Please design the body cover of our snowman-shaped delivery robot: a blue bell with a control console at the back. Datum is the upright axis at floor level, rear toward +y.

- Top: it is clamped between a plate at z 452 and the head shell at z 455 by eight M4 screws, in pairs 16 apart at radius 138, at 45 degrees to the axes. A bin of radius 122 and a cable trunk at (52, 128) pass through.
- Foot: it overlaps a ring of radius 233.5 that ends at z 236, and stays above a light strip of radius 240.6 that ends at z 227.
- Console: a touch panel 112 × 70, its back 86 × 48 with 8 mm corners and 12 deep, M3 screws at 101 × 44. Centre (0, 199, 403), face 60 degrees from level.
- Front: a bow tie at z 434, with a 19 × 26 knot and wings from x 14 to 73, 16 to 26 high.
- Electronics reach radius 201 up to z 278, and need air out at the rear.

300 a year.

I form body and console as one piece, so no joint shows. Its wall is 3 mm ABS, vacuum formed, routed and sprayed blue. The bell alone has 2.2 times the area of its foot, so 3 mm sheet would thin to under 1.4 on average; it takes 7 mm sheet. Forming works only if the whole shape narrows upward. The bell goes from radius 239 at z 229 to 162 at the neck, and the console's sides have 2 degrees of draft.

The foot hangs 2 mm above the light strip and overlaps the ring by 7, with about 3 mm between them. A fine step at z 412 marks the collar.

The console is 200 mm wide at the foot of its sloping face, with 56 mm corners. Its sloping face is 102 mm long, enough for the 70 mm panel. The 90 × 52 panel opening is cut straight down, as the router reaches it from above. Twenty-four 5 mm holes in the console's back let the air out.

The neck flange has a 256 mm opening, which clears the bin by 6 all round, with a round notch for the trunk. The bow tie is three cut-outs, filled from behind.

The model, in FreeCAD:

```python
"""Torso."""

import math

import FreeCAD as App
import Part
from FreeCAD import Vector

WALL = 3  # vacuum-formed ABS
TORSO_Z, SEAM_Z, NECK_Z = 229, 412, 455  # a fine step runs round the foot of the collar
TORSO = [(239, TORSO_Z), (231, 305, 260), (174.5, SEAM_Z, 6), (171.5, SEAM_Z + 1, 1), (166, 428, 40), (162, NECK_Z, 5), (0, NECK_Z)]
BOW_Z, KNOT_W, KNOT_H = 434, 19, 26
WING = [(14, -8, 5), (38, -13, 30), (73, -13, 8), (73, 13, 8), (38, 13, 30), (14, 8, 5)]
CONSOLE_W, CONSOLE_CORNER, CONSOLE_DRAFT = 200, 56, 2
CONSOLE_TOP, CONSOLE_FOOT = (175, 444), (226, 356)  # y, z of the sloping face's edges
PANEL_DOWN, PANEL_CUT, PANEL_SCREWS = 47, (90, 52), (101, 44)
VENT_D, VENT_PITCH, VENT_Z, VENT_GRID = 5, 10, 318, (8, 3)
NECK_OPENING = 128
TRUNK_XY, TRUNK_NOTCH = (52, 128), 14
CLEAR = {3: 3.4, 4: 4.5, 5: 5.5, 6: 6.6}  # clearance holes
DECK_T = 3
HEAD_PLATE_Z = 449
ON_HEAD_PLATE = HEAD_PLATE_Z + DECK_T
SIDES = (1, -1)

UP = Vector(0, 0, 1)
XY = App.Placement()
XZ = App.Placement(Vector(), App.Rotation(Vector(1, 0, 0), 90))  # normal -y
YZ = App.Placement(Vector(), App.Rotation(Vector(1, 1, 1), 120))  # normal +x


def corners(x, y, about=(0, 0)):
    return [(about[0] + i * x, about[1] + j * y) for j in (-1, 1) for i in SIDES]


def turned(azimuth, x, y):
    """Where a point lies once it is turned about the robot's axis."""
    c, s = math.cos(math.radians(azimuth)), math.sin(math.radians(azimuth))
    return x * c - y * s, x * s + y * c


def polar(azimuth, r, across=0):
    return turned(azimuth, across, -r)


STAY_AZIMUTHS = (45, 135, 225, 315)
STAY_SCREWS = 8
STAY_FOOT_R = 138
NECK_SCREWS = [polar(a, STAY_FOOT_R, s * STAY_SCREWS) for a in STAY_AZIMUTHS for s in SIDES]


def outline(rows):
    """The face inside a closed profile."""
    points, runs = [Vector(row[0], row[1], 0) for row in rows], []
    for k, row in enumerate(rows):
        here = points[k]
        back = (points[k - 1] - here).normalize()
        on = (points[(k + 1) % len(rows)] - here).normalize()
        radius, half = row[2] if len(row) > 2 else 0, back.getAngle(on) / 2
        reach = radius / math.tan(half)
        middle = here + (back + on).normalize() * (radius / math.sin(half) - radius) if radius else None
        runs.append((here + back * reach, middle, here + on * reach))
    edges = []
    for (start, middle, end), following in zip(runs, runs[1:] + runs[:1]):
        if middle is not None:
            edges.append(Part.Arc(start, middle, end).toShape())
        if (following[0] - end).Length > 1e-6:
            edges.append(Part.LineSegment(end, following[0]).toShape())
    return Part.Face(Part.Wire(edges))


def inset(rows, by):
    """An open profile moved to its left; its corners keep their centres."""
    points = [Vector(row[0], row[1], 0) for row in rows]
    ways = [(b - a).normalize() for a, b in zip(points, points[1:])]
    moved = []
    for row, point, before, after in zip(rows, points, ways[:1] + ways, ways + ways[-1:]):
        point = point + UP.cross(before + after) * (by / (1 + before.dot(after)))
        moved.append((point.x, point.y, row[2] - by * math.copysign(1, before.cross(after).z) if len(row) > 2 else 0))
    return moved


def shell_profile(rows, wall, past):
    """The section inside a shell's skin, wall further in, and carried on past the rim."""
    (r0, z0, _), *rest = inset(rows, wall)
    z = rows[0][1] - past
    return outline([(r0 + (rest[0][0] - r0) * (z - z0) / (rest[0][1] - z0), z), *rest, (rest[-1][0], z)])


def skin(rows, wall=0, past=0):
    """The solid inside a round shell."""
    return shell_profile(rows, wall, past).transformed(XZ.toMatrix()).revolve(Vector(0, 0, 0), UP, 360)


def slot(x0, x1, y0, y1, r=4):
    return outline([(x0, y0, r), (x1, y0, r), (x1, y1, r), (x0, y1, r)])


def both_sides(rows):
    return [outline([(s * row[0], *row[1:]) for row in rows]) for s in SIDES]


def holes(points, d, low, high, place=XY):
    """Round cutters, from low to high along the normal of that plane."""
    return [Part.makeCylinder(d / 2, high - low, Vector(x, y, low)).transformed(place.toMatrix()) for x, y in points]


def prism(face, low, high, place=XY):
    """The face, drawn on that plane, from low to high along its normal."""
    return face.translated(Vector(0, 0, low)).extrude(Vector(0, 0, high - low)).transformed(place.toMatrix())


CONSOLE_SLOPE = math.degrees(math.atan2(CONSOLE_TOP[1] - CONSOLE_FOOT[1], CONSOLE_FOOT[0] - CONSOLE_TOP[0]))
PANEL_HOLES = corners(PANEL_SCREWS[0] / 2, PANEL_SCREWS[1] / 2)
PANEL_PLACE = App.Placement(Vector(0, *CONSOLE_TOP), App.Rotation(Vector(1, 0, 0), -CONSOLE_SLOPE)) * App.Placement(Vector(0, PANEL_DOWN, 0), App.Rotation())


def torso_skin(wall=0, past=0):
    """The solid inside the torso and its rear console."""
    (y0, z0), (y1, z1), low = CONSOLE_TOP, CONSOLE_FOOT, TORSO_Z + 8 - wall
    draft = math.tan(math.radians(CONSOLE_DRAFT))
    grow = (z1 - low) * draft - wall
    half, back, corner = CONSOLE_W / 2 + grow, y1 + grow, CONSOLE_CORNER + grow
    side = inset([(2 * y1 - y0, 2 * z1 - z0), (y0, z0, 12), (-10, z0)], wall)

    # drafted block: two wedges, with a quarter cone in each rear corner
    high = z0 + 5
    lean = (high - low) * draft
    x, y = half - corner, back - corner
    across = prism(outline([(-half, low), (half, low), (half - lean, high), (lean - half, high)]), -y, 0, XZ)
    along = prism(outline([(0, low), (back, low), (back - lean, high), (0, high)]), -x, x, YZ)
    right = Part.makeCone(corner, corner - lean, high - low, Vector(x, y, low), UP, 90)
    left = Part.makeCone(corner, corner - lean, high - low, Vector(-x, y, low), UP, 90).rotated(Vector(-x, y, low), UP, 90)
    console = across.fuse([along, right, left]).removeSplitter()

    console = console.common(prism(outline([*side, (-10, low - 1), (side[0][0], low - 1)]), -CONSOLE_W, CONSOLE_W, YZ))
    rim = []
    for e in console.Edges:
        c = e.CenterOfMass
        if c.z > z1 - 10 and c.y > 30 and (abs(c.x) > 40 or c.z < z1 + 10):
            rim.append(e)
    console = console.makeFillet(7 - wall, rim)
    return skin(TORSO, wall, past).fuse(console).Solids[0]


def neck_opening(low, high):
    """The round opening and the trunk's notch in its edge; their seams lie inside each other."""
    centre = Vector(*TRUNK_XY, low)
    toward = math.degrees(math.atan2(TRUNK_XY[1], TRUNK_XY[0]))
    return [
        Part.makeCylinder(NECK_OPENING, high - low, Vector(0, 0, low)).rotated(Vector(0, 0, 0), UP, toward),
        Part.makeCylinder(TRUNK_NOTCH, high - low, centre).rotated(centre, UP, toward + 180),
    ]


def bow_faces():
    faces = [*both_sides(WING), slot(-KNOT_W / 2, KNOT_W / 2, -KNOT_H / 2, KNOT_H / 2, 5)]
    return [f.translated(Vector(0, BOW_Z, 0)) for f in faces]


def from_front(faces):
    return [prism(f, 100, 260, XZ) for f in faces]


def vents():
    columns, rows = VENT_GRID
    return [((i - (columns - 1) / 2) * VENT_PITCH, VENT_Z + (j - (rows - 1) / 2) * VENT_PITCH) for i in range(columns) for j in range(rows)]


def panel_cut():
    """The touch panel's opening as the router sees it from above, and the heights between which it lies."""
    w, h = PANEL_CUT[0] / 2, PANEL_CUT[1] / 2
    high, low = PANEL_PLACE.multVec(Vector(0, -h, -WALL)), PANEL_PLACE.multVec(Vector(0, h, 0))
    return slot(-w, w, high.y, low.y, 7), low.z - 2.2 * WALL, high.z + 2.2 * WALL


torso = torso_skin().cut(torso_skin(WALL, 1))
torso = torso.cut(neck_opening(ON_HEAD_PLATE - 1, NECK_Z + 1) + holes(NECK_SCREWS, CLEAR[4], ON_HEAD_PLATE - 1, NECK_Z + 1))
torso = torso.cut(from_front(bow_faces()))
opening, low, high = panel_cut()
torso = torso.cut([prism(opening, low, high)] + holes(PANEL_HOLES, CLEAR[3], -WALL - 1, 1, PANEL_PLACE))
torso = torso.cut(holes(vents(), VENT_D, -240, -200, XZ))

result = torso
Part.show(result)
```
